A valve's air cylinder needs a barrel to fill the 64 mm between its base and cover, both 73.5 mm round with flats 53 mm apart at front and back, whose 39.92 mm spigots enter 10 mm at the bottom and 5 mm at the top with O-rings. Measured from the lower face, a 39.5 mm piston with guide ring and seal for a 40 mm bore works between 15.5 and 46.5 mm; its O-ring, 41 mm across when free, enters from below at assembly. Four M6 screws reach 11 mm in from the base and four M4 screws 7 mm in from the cover, all on a 60 mm circle at 45° to the flats, and two G1/8 throttle elbows seat on the right, 35.5 mm from the axis at heights of 13 and 55 mm; yearly need is 400, for shop air at 4.5 to 6 bar, a 7 bar limit and up to 80 °C.

Pressure asks little of this part. Where the flats leave 5.8 mm of wall, 7 bar gives 0.7 × 20.7 / 5.8 = 2.5 MPa. The screws need the metal: beside each M6 thread only 2.3 mm remains to the flat. I bore and turn it from 6061-T6 bar, mill the flats and anodise it black.

The piston's ring must get past the lower air hole without being cut. There the bore opens to 41.4 mm, wider than the free ring, and 2 mm ramps lead the ring back to 40 mm. Both ends of the bore flare to 41 mm over 1.5 mm, to lead the seals in.

The air holes are 3 mm across. The lower one lies between the base's spigot and the piston's lowest position, the upper one between the piston's highest position and the cover's spigot, so neither is ever covered. Spot faces 16 mm wide give the elbows a flat seat on the round side.

CAD program (CadQuery, mm):

```python
"""Barrel."""

from math import cos, radians, sin
import cadquery as cq

PITCH = {2: 0.4, 3: 0.5, 4: 0.7, 5: 0.5, 6: 1, 9.73: 0.907}


def polar(a, length, angle):
    return a[0] + length * cos(radians(angle)), a[1] + length * sin(radians(angle))


BASE_Z, END_T, BARREL_L, BARREL_D, BARREL_FLATS, TIE_CIRCLE = 187, 5, 64, 73.5, 53, 60
BARREL_Z = BASE_Z + END_T
AIR_PORTS, G18, SPOT_D, SPOT_R = (205, 247), 9.73, 16, 35.5  # G1/8 to ISO 228
CYLINDER = 40
LEAD_IN = 1.5
PORT_THREAD, PORT_DEPTH, ORIFICE = 8, 11, 3
UNDERCUT_D, UNDERCUT_L, UNDERCUT_RAMP = 41.4, 3.5, 2  # the piston's ring goes in clear of the lower orifice
TIE_THREAD = 13
COVER_THREAD = 9


def ring_of(circle, count, start=0):
    return [polar((0, 0), circle / 2, start + 360 * k / count) for k in range(count)]


TIES = ring_of(TIE_CIRCLE, 4, 45)


def turned(points):
    """A solid revolved about z, from pairs of diameter and height."""
    return (
        cq.Workplane("XZ")
        .polyline([(d / 2, z) for d, z in points])
        .close()
        .revolve(360, (0, 0), (0, 1))
    )


def drilled_depth(size, thread):
    return thread + 2 * PITCH[size]


def tapped_hole(size, thread):
    """A blind tapped hole under z = 0, with its core hole and the drill's point."""
    core, depth = size - PITCH[size], drilled_depth(size, thread)
    return turned([(0, 0), (size, 0), (size, -thread), (core, -thread), (core, -depth), (0, -depth - 0.3 * core)])


G18_CORE = 8.8
UNDERCUT_Z = AIR_PORTS[0] - BARREL_Z
UNDERCUT = [
    (CYLINDER, UNDERCUT_Z - UNDERCUT_L / 2 - UNDERCUT_RAMP),
    (UNDERCUT_D, UNDERCUT_Z - UNDERCUT_L / 2),
    (UNDERCUT_D, UNDERCUT_Z + UNDERCUT_L / 2),
    (CYLINDER, UNDERCUT_Z + UNDERCUT_L / 2 + UNDERCUT_RAMP),
]

port = turned([(0, 2), (SPOT_D, 2), (SPOT_D, 0), (G18, 0), (G18, -PORT_THREAD), (G18_CORE, -PORT_THREAD), (G18_CORE, -PORT_DEPTH),
               (ORIFICE, -PORT_DEPTH - 0.3 * (G18_CORE - ORIFICE)), (ORIFICE, -SPOT_R), (0, -SPOT_R)])
port = port.rotate((0, 0, 0), (0, 1, 0), 90)

bore = turned([(0, 0), (CYLINDER + 1, 0), (CYLINDER, LEAD_IN), *UNDERCUT,
               (CYLINDER, BARREL_L - LEAD_IN), (CYLINDER + 1, BARREL_L), (0, BARREL_L)])

# A circle with two flats: the section of barrel, base and cover.
barrel = (
    cq.Workplane("XY")
    .circle(BARREL_D / 2)
    .extrude(BARREL_L)
    .intersect(cq.Workplane("XY").box(2 * BARREL_D, BARREL_FLATS, BARREL_L, centered=(True, True, False)))
    .cut(bore)
)
for z in AIR_PORTS:
    barrel = barrel.cut(port.translate((SPOT_R, 0, z - BARREL_Z)))

tie_hole = tapped_hole(6, TIE_THREAD).rotate((0, 0, 0), (1, 0, 0), 180)
cover_hole = tapped_hole(4, COVER_THREAD)
for x, y in TIES:
    barrel = barrel.cut(tie_hole.translate((x, y, 0)))
    barrel = barrel.cut(cover_hole.translate((x, y, BARREL_L)))

result = barrel
```
